On a catapult carriage, two of these arms hold up the tail end of a 32 kg drone until it flies off. Heights and angles are from the rail's axis, which climbs forward at 7.5°. Each arm turns on a 14 mm bush 112 up and carries a 10 mm aluminium pin 295 up, directly above the bush. The pin projects 14 mm from the aircraft's bar. At launch it presses down with about 0.7 kN. When the carriage brakes, the pin must leave forward and 30° upward, and the arm then swings 85° forward, where everything has to lie below 160, since a propeller passes at 162. A sprung catch with an M12 body, 35 mm from the bush's centre and 42° above the rail's line toward the rear, must travel with the arm to lock it down. The carriage is used outdoors. Eighty arms a year.

Everything the arm does happens in one plane, so it is a flat plate: 8 mm 6061, laser-cut, tapped for the catch and painted. The same plate serves both sides.

The shank is 20 mm wide. At 0.7 kN it sees only 700 / (20 × 8) = 4.4 MPa, and the pin presses the fork with 9 MPa. The thickness also gives the M12 catch 8 mm of thread.

The fork is a 10.3 mm slot, open forward at 30° upward, so the pin slides out along its own path as the carriage slows. About 11 mm of metal stands behind the pin.

Round the bush the plate widens to a 28 mm eye with a 14.3 mm hole, which lets the arm drop freely. A lobe 22 mm wide carries the catch. With the arm down, that lobe is the highest point at about 151 mm, which leaves 11 mm under the propeller.

CAD program (CadQuery, mm):

```python
"""Rear arm, drawn flat: X runs aft from the aircraft's nose, Y up from the rail's axis."""

import math
import cadquery as cq

PLAY = 0.3
LAUNCH_X = (854, 1104)
LAUNCH_Z = -70
LAUNCH_PIN_D = 10
RAIL_Z = -365
CRADLE_T = 8
FORK_TOP = 10.5
LIFT_ANGLE = 30
FORK_Z = LAUNCH_Z - RAIL_Z
PIVOTS = ((860, 112), (LAUNCH_X[1], 112))
REAR_ARM_W = 20
PIVOT_BUSH_D = 14
CATCH_R = 35
CATCH_ANGLES = (-8, 42)
CATCH_BOSS = 22
CATCH_THREAD = 12


def polar(start, r, angle):
    """The point at a distance and angle from another."""
    a = math.radians(angle)
    return start[0] + r * math.cos(a), start[1] + r * math.sin(a)


def outline(corners, thickness):
    """A plate through corners (u, v) or (u, v, radius)."""
    plate = cq.Workplane("XY").polyline([c[:2] for c in corners]).close().extrude(thickness)
    for corner in corners:
        if len(corner) > 2:
            u, v, radius = corner
            plate = (
                plate.edges("|Z")
                .edges(cq.selectors.NearestToPointSelector((u, v, thickness / 2)))
                .fillet(radius)
            )
    return plate


(x, z), half = PIVOTS[1], REAR_ARM_W / 2
catch_angle = CATCH_ANGLES[1]
catch = polar((x, z), CATCH_R, catch_angle)

fork = [(x + 16, FORK_Z + FORK_TOP, 9), (x - 4, FORK_Z + FORK_TOP, 1), (x - 4, FORK_Z + 2)]
edge = [(x - half, FORK_Z + 2), (x - half, z), (x + half, z), (x + half, FORK_Z - 24, 10), (x + 16, FORK_Z - 12, 4)]

pivot_boss = cq.Workplane("XY").pushPoints([(x, z)]).circle(28 / 2).extrude(CRADLE_T)
catch_boss = (
    cq.Workplane("XY")
    .pushPoints([polar((x, z), CATCH_R / 2, catch_angle)])
    .slot2D(CATCH_R + CATCH_BOSS, CATCH_BOSS, catch_angle)
    .extrude(CRADLE_T)
)

# Its fork is open forward and upward, so the aircraft lifts out when the carriage brakes.
fork_slot_d = LAUNCH_PIN_D + PLAY
fork_slot = (
    cq.Workplane("XY")
    .pushPoints([polar((x, FORK_Z), 20, 180 - LIFT_ANGLE)])
    .slot2D(2 * (20 - PLAY / 2) + fork_slot_d, fork_slot_d, 180 - LIFT_ANGLE)
    .extrude(CRADLE_T)
)

pivot_hole = cq.Workplane("XY").pushPoints([(x, z)]).circle((PIVOT_BUSH_D + PLAY) / 2).extrude(CRADLE_T)
catch_hole = cq.Workplane("XY").pushPoints([catch]).circle(CATCH_THREAD / 2).extrude(CRADLE_T)

result = (
    outline(fork + edge, CRADLE_T)
    .union(pivot_boss)
    .union(catch_boss)
    .cut(pivot_hole)
    .cut(fork_slot)
    .cut(catch_hole)
)
```
